Technicians reach a robot's fuses and battery plug through an opening in its back. Design the panel that closes it; the same panel lets in the cooling air.

Heights run up a plane that leans forward 10 degrees, from a zero 287 above the floor and 224.5 behind the robot's axis. The opening is 191.6 x 331.6 with corners of 25.8, centred 200 up. The skin round it is 3 mm thick and bulges both ways: on the centre line it lies 265, 250, 238 and 222 behind the axis at 365, 475, 545 and 625 above the floor, and in plan it is an ellipse some 500 wide. The panel should continue it.

Four M4 spacers end 40 behind the plane, at ±50, 60 and 330 up. The fan's outlet has 2,150 mm² of slots; the inlet shouldn't throttle it. The panel mustn't go in upside down. 300 a year, opened often.

Because it must continue a skin that curves both ways, flat or rolled sheet won't do. I vacuum-form it from ABS, saw it square, rout its corners and paint it, with a 3 mm wall like the skin around it.

It measures 190 x 330 with corners of 25, which leaves an even gap of 0.8. Four dimples with sloping sides sink to the spacers, so the screws pull on a firm seat and their heads stay below the surface. The 5.5 holes give M4 screws some room, as the panel grows and shrinks with temperature.

The spacers lie 140 below and 130 above its middle. The holes follow them, so a panel turned upside down misses its threads.

For the air I cut six slots, 100 x 5, centred 260 up between the two rows of screws. They open about 2,970 mm², well over the outlet's 2,150, so the inlet isn't the bottleneck.

The part in CadQuery (millimetres):

```python
"""Service hatch, drawn in its place on the robot: z runs up from the floor, and y backward from the robot's axis."""

import math
import cadquery as cq

CLEAR = {3: 3.4, 4: 4.5, 5: 5.5, 6: 6.6, 8: 9}  # clearance holes, ISO 273 medium


def sin(degrees):
    return math.sin(math.radians(degrees))


def cos(degrees):
    return math.cos(math.radians(degrees))


def tan(degrees):
    return math.tan(math.radians(degrees))


def pair(x, y=0):
    return [(x, y), (-x, y)]


WALL = 3
BODY_ROWS = [  # height, half width, y of the front, of the widest line and of the back, fullness of the front
    (238, 270.5, -263, 0, 270.5, 2.1),
    (280, 269.5, -254, -4, 270, 2.5),
    (320, 267.5, -246, -9, 268, 3.2),
    (365, 264, -242, -16, 265, 4),
    (415, 259.5, -238, -25, 259, 4.4),
    (475, 253, -235, -35, 250, 4.4),
    (545, 246, -231, -45, 238, 4.4),
    (625, 240.5, -225, -51, 222, 4.4),
    (715, 236.5, -215, -49, 204, 4.4),
    (805, 234, -199, -37, 186, 4.4),
    (895, 230.5, -178, -19, 169, 4.4),
    (975, 225, -155, 1, 156, 4.2),
    (1045, 216.5, -129, 20, 144, 4),
    (1100, 202.5, -102, 35, 134, 3.7),
    (1140, 179, -75, 46, 123, 3.7),
    (1170, 149.5, -46, 54, 113, 3.7),
    (1195, 113, -15, 61, 104, 3.7),
    (1212, 74, 15, 65, 93, 3.7),
    (1221, 38, 41, 67, 81, 3.7),
    (1224, 12, 60, 68, 72, 3.7),
]
FLANK_ROUND = 0.3  # share of a plain ellipse in the front, which gives the flanks their draft
BACK_LEAN = 10
BACK = cq.Plane((0, 224.5, 287), (-1, 0, 0), (0, cos(BACK_LEAN), sin(BACK_LEAN)))  # the leaning plane that the hatch's heights run up, from their zero
HATCH_SCREW_VS, HATCH_PILLAR = (60, 330), 40  # not even about its middle, so that the hatch fits one way only
DIMPLE, DIMPLE_DRAFT, DIMPLE_FLOOR_R, DIMPLE_EDGE_R = (17, 13), 20, 2, 6
HATCH_W = 190
HATCH_H = 330
HATCH_R = 25
HATCH_V = 200
VENT_W, VENT_PITCH = 5, 11
HATCH_VENT_L, HATCH_VENT_COUNT = 100, 6
HATCH_VENT_V = 260
CROSS_SCREW_X = 50
HATCH_SCREWS = [p for v in HATCH_SCREW_VS for p in pair(CROSS_SCREW_X, v)]
REACH = 70


def section(z, half, front, widest, back, fullness):
    """Points round one level section of the body: elliptic behind the widest line, fuller before it."""
    points = []
    for angle in range(45, 405, 9):
        power, depth = (2, back - widest) if cos(angle) > 0 else (fullness, widest - front)
        reach = FLANK_ROUND + (1 - FLANK_ROUND) * (abs(sin(angle)) ** power + abs(cos(angle)) ** power) ** (-1 / power)
        points.append(cq.Vector(half * reach * sin(angle), widest + depth * reach * cos(angle), z))
    return points


def body_rings(inset):
    """All sections, moved square to the skin by inset; the first and the last stay level."""
    rings = [section(*row) for row in BODY_ROWS]
    moved = [[p - cq.Vector(p.x, p.y, 0).normalized() * inset for p in rings[0]]]
    for below, ring, above in zip(rings, rings[1:], rings[2:]):
        rise = [(a - p).normalized() + (p - b).normalized() for b, p, a in zip(below, ring, above)]
        moved.append([p - rise[k].cross(ring[(k + 1) % len(ring)] - ring[k - 1]).normalized() * inset for k, p in enumerate(ring)])
    return [*moved, [p - cq.Vector(0, 0, inset) for p in rings[-1]]]


def capsule(inset):
    wires = []
    for ring in body_rings(inset):
        edge = cq.Edge.makeSpline(ring, periodic=True, parameters=list(range(len(ring) + 1)))
        wires.append(cq.Wire.assembleEdges([edge]))
    return cq.Workplane(obj=cq.Solid.makeLoft(wires))


def dimple(middle, inset):
    """The recess for one screw, larger by inset."""
    grow, height = inset * tan(45 - DIMPLE_DRAFT / 2), 30
    flare = height * tan(DIMPLE_DRAFT)
    length, width = DIMPLE
    return (
        cq.Workplane(BACK)
        .workplane(offset=HATCH_PILLAR + WALL - inset)
        .center(*middle)
        .slot2D(length + 2 * grow, width + 2 * grow)
        .workplane(offset=height)
        .slot2D(length + 2 * (grow + flare), width + 2 * (grow + flare))
        .loft(ruled=True)
        .faces(cq.selectors.DirectionMinMaxSelector(BACK.zDir, directionMax=False))
        .edges()
        .fillet(DIMPLE_FLOOR_R + inset)
    )


def body(inset):
    """The body as one solid: its outside at inset 0, the room within at inset WALL."""
    solid = capsule(inset)
    for middle in HATCH_SCREWS:
        solid = solid.cut(dimple(middle, inset), clean=False)
    skin = max(solid.faces().vals(), key=lambda face: face.Area())
    mouths = [edge for mouth in skin.innerWires() for edge in mouth.Edges()]
    return solid.newObject(mouths).fillet(DIMPLE_EDGE_R - inset)


vents = (
    cq.Workplane(BACK)
    .center(0, HATCH_VENT_V)
    .rarray(1, VENT_PITCH, 1, HATCH_VENT_COUNT)
    .slot2D(HATCH_VENT_L, VENT_W)
    .extrude(REACH)
)

# For M4, with room for a shell to grow.
screw_holes = cq.Workplane(BACK).pushPoints(HATCH_SCREWS).circle(CLEAR[5] / 2).extrude(REACH)

hatch = (
    cq.Workplane(BACK)
    .center(0, HATCH_V)
    .rect(HATCH_W, HATCH_H)
    .extrude(REACH)
    .edges(cq.selectors.ParallelDirSelector(BACK.zDir))
    .fillet(HATCH_R)
    .intersect(body(0))
    .cut(body(WALL))
    .cut(vents)
    .cut(screw_holes)
)

result = hatch
```
